This wall closes the rear of a wafer dryer's bowl, carries the motor's hub and lets the water out. The bowl's axis is tilted 10°, so water runs to the lowest point of this wall. Sizes are from the bowl's axis.
- Shell: 286 bore, 2 mm wall, against the front face.
- Hub: 100 mm spigot, with a 158 flange against the rear face. Motor and rotor hang on it; the motor's tail has a bracket of its own.
- Load: up to 520 N of rotating unbalance, 100 ahead of this wall.
- Drain tube: 31.75 × 1.6, behind, centred 129 below the axis. No puddle may stay in the bowl.
- Two rods pass outside, at radius 159 and beyond.
- Deionized water, dilute peroxide, 80 °C.
- 300 a year.

The tilt already brings the water to the lower edge, so the wall needs no dishing or slope of its own. It is a flat disc of 316L, 3 mm thick, finished by one laser cut. That suits 300 a year, and the steel stands peroxide and can be electropolished with the bowl.

- **Diameter 300:** it stands 5 mm past the shell's 290 outside. That ledge gives the weld a corner to lie in, and the rods keep 9 mm.
- **Hub hole 100.3:** 0.15 mm a side centres the spigot before welding. The hub's flange backs the disc out to radius 79, so only the ring from there to the shell, 64 wide, carries the motor's load by itself.
- **Drain hole 28.5:** it matches the tube's bore of 31.75 − 3.2 = 28.55. Its lower edge lies at 129 + 14.25 = 143.25, just past the shell's 143 radius, so no sill holds water back.

The model, in FreeCAD:

```python
"""Bowl back."""

import FreeCAD as App
import Part
from FreeCAD import Vector

BOWL_BACK_T = 3
BOWL_BACK_D = 300
HUB_SPIGOT = 100
DRAIN_V = -129
DRAIN_HOLE = 28.5


back = Part.makeCylinder(BOWL_BACK_D / 2, BOWL_BACK_T)
back = back.cut(Part.makeCylinder((HUB_SPIGOT + 0.3) / 2, BOWL_BACK_T))
back = back.cut(Part.makeCylinder(DRAIN_HOLE / 2, BOWL_BACK_T, Vector(0, DRAIN_V, 0)))

result = back
Part.show(result)
```
